A welding tractor's control box has a folded shell of 1.2 mm steel, 224 mm high and 150 mm deep, open at both ends. This part closes the end where the motor cables plug in.

The shell's outer corners have a 2.4 mm radius. Along the front, its top and bottom lips each reach 18 mm toward the middle. A flat front panel lies on them, and its edge stops 6 mm short of the box's end; no gap may open there for flux dust. Two round sockets with 20 mm threads and 24 mm flanges sit 105 mm behind the panel, one 45 mm above mid-height and one 15 mm below it. They take the push and pull of the plugs. The end is joined to the shell for good, then painted. 300 a year.

The end is a sheet part like the shell that it closes: DC01, 1.2 mm thick, laser-cut with one fold. The same steel and thickness weld evenly to the shell's edges. Its face covers the full 224 × 150 mm and has 2.4 mm corners, so it lies flush with the shell's bends. With the lip laid flat, the blank is about 159 mm deep.

Along the front edge an 11 mm lip is folded inward. The panel stops 6 mm from the end and so overlaps the lip by 5 mm, which closes the gap to dust along the lip, but not at its two ends. The fold also stiffens the edge.

The lip is 187 mm long. It fits between the shell's own lips with 0.5 mm to spare at each end. Short reliefs beside it let the fold form without tearing the corners; they must be filled at welding to keep dust out. Left as slits, the 0.5 mm gaps at the lip's ends would also let dust in over the 6 mm between the panel's edge and the box's end. They are therefore welded shut over the lip's full 11 mm, in the same operation, and ground flush before painting, so that the panel still lies flat.

The two socket holes are 20.3 mm across, and the 24 mm flanges cover their rims. The long cut edges are broken by 0.2 mm so that the paint holds on them.

The part in FreeCAD (millimetres):

```python
"""Box socket end. x runs down the box from mid-height, y forward with 0 at the panel's back, z into the box from the end's outside."""

import math
import FreeCAD as App
import Part
from FreeCAD import Vector

EDGE_BREAK = 0.2  # what the brush takes off the cut edges of sheet
BOX_H = 224
BOX_D = 150
BOX_T = 1.2
BOX_LIP = 18
SOCKET_DEPTH = -105
SOCKET_Y = (45, -15)

t, half, lip = BOX_T, BOX_H / 2 - BOX_LIP - 0.5, 11

end = Part.makeBox(BOX_H, BOX_D, t, Vector(-BOX_H / 2, -BOX_D, 0))
corners = [e for e in end.Edges if abs(e.CenterOfMass.z - t / 2) < 0.01]
end = end.makeFillet(2 * t, corners)
# the reliefs, and the slits at the lip's ends, are welded shut
end = end.cut(Part.makeBox(2 * (half + t), 4, t, Vector(-half - t, -4, 0)))


def bend(radius):
    """The lip's bend, from the sheet up to the lip."""
    d = radius * math.sqrt(0.5)
    return Part.Arc(
        Vector(-half, -2 * t, 2 * t - radius),
        Vector(-half, -2 * t + d, 2 * t - d),
        Vector(-half, -2 * t + radius, 2 * t),
    ).toShape()


def line(a, b):
    return Part.makeLine(Vector(-half, *a), Vector(-half, *b))


profile = Part.Wire([
    line((-4, 0), (-2 * t, 0)),
    bend(2 * t),
    line((0, 2 * t), (0, lip)),
    line((0, lip), (-t, lip)),
    line((-t, lip), (-t, 2 * t)),
    bend(t),
    line((-2 * t, t), (-4, t)),
    line((-4, t), (-4, 0)),
])
end = end.fuse(Part.Face(profile).extrude(Vector(2 * half, 0, 0))).removeSplitter()

for y in SOCKET_Y:
    end = end.cut(Part.makeCylinder(20.3 / 2, t, Vector(-y, SOCKET_DEPTH, 0)))

# Breaks the cut edges on both sides of the sheet; the long lines along the bend are smooth
cut_edges = [
    e for e in end.Edges
    if e.Length > 3 * t and (abs(e.Length - 2 * half) > 0.01 or e.CenterOfMass.z > lip - 0.01)
]
result = end.makeChamfer(EDGE_BREAK, cut_edges)
Part.show(result)
```
